In a robotic mower a small gearmotor sets the cutting height through one pair of gears. This is the gear on the motor.

- Shaft: Ø6 with a flat that leaves 5.5 mm. The flat is 10.5 mm long and ends in a step.
- Mating gear: acetal, 36 teeth, module 1, pressure angle 20°, 8 mm wide, its axis 27 mm from the motor's. Its teeth are 0.075 mm thinner than nominal, half of the pair's backlash.
- Torque 0.12 N m at 220 rpm, both ways, for some seconds at a time.
- It runs in a dry, closed housing and is never greased.
- 60,000 a year.

The axis distance settles the teeth: 2 × 27 − 36 = 18 at module 1. That is just above the 17 at which a 20° tooth begins to be undercut, so the standard form can stay.

The force on a tooth is 0.12 / 0.009 = 13 N. Over a width of 8 that is about 5 MPa at the root, little enough for plastic. Acetal runs without grease, and moulding gives finished teeth; all of them lie in one half of the mould, so no parting line crosses a flank.

The teeth are 0.075 thinner than nominal, which gives the pair its 0.15 backlash. The bore copies the flatted shaft with 0.08 of interference, so the flat carries the torque and the press fit holds the pinion in place. It is pushed on until it meets the step.

The part in CadQuery (millimetres):

```python
"""Height pinion."""

import math
import cadquery as cq

TIGHT = 0.08        # interference of a press fit in plastic


def polar(r, angle):
    return r * math.cos(math.radians(angle)), r * math.sin(math.radians(angle))


def d_section(d, flat):
    """A shaft with a flat toward +y."""
    y = flat - d / 2
    x = math.sqrt(d * d / 4 - y * y)
    return cq.Workplane("XY").moveTo(-x, y).threePointArc((0, -d / 2), (x, y)).close()


MODULE = 1
PINION_TEETH = 18
GEAR_W = 8


def gear_outline(teeth, backlash=0.15):
    """Involute teeth of 20 degrees; the first points along +x."""
    pitch = MODULE * teeth / 2
    base, tip, root = pitch * math.cos(math.radians(20)), pitch + MODULE, pitch - 1.25 * MODULE

    def involute(r):
        a = math.acos(min(base / r, 1))
        return math.degrees(math.tan(a) - a)

    def half(r):
        return 90 / teeth - math.degrees(backlash / 4 / pitch) + involute(pitch) - involute(r)

    outline = cq.Workplane("XY").moveTo(*polar(root, -half(base)))
    for k in range(teeth):
        a = 360 * k / teeth
        outline = (
            outline
            .lineTo(*polar(base, a - half(base)))
            .threePointArc(polar(pitch, a - half(pitch)), polar(tip, a - half(tip)))
            .lineTo(*polar(tip, a + half(tip)))
            .threePointArc(polar(pitch, a + half(pitch)), polar(base, a + half(base)))
            .lineTo(*polar(root, a + half(base)))
        )
        if k < teeth - 1:
            outline = outline.lineTo(*polar(root, a + 360 / teeth - half(base)))
    return outline.close()


pinion = (
    gear_outline(PINION_TEETH)
    .extrude(GEAR_W)
    .rotate((0, 0, 0), (0, 0, 1), 180 / PINION_TEETH - 90)
    .cut(d_section(6 - TIGHT, 5.5 - TIGHT).extrude(GEAR_W))
)

result = pinion
```
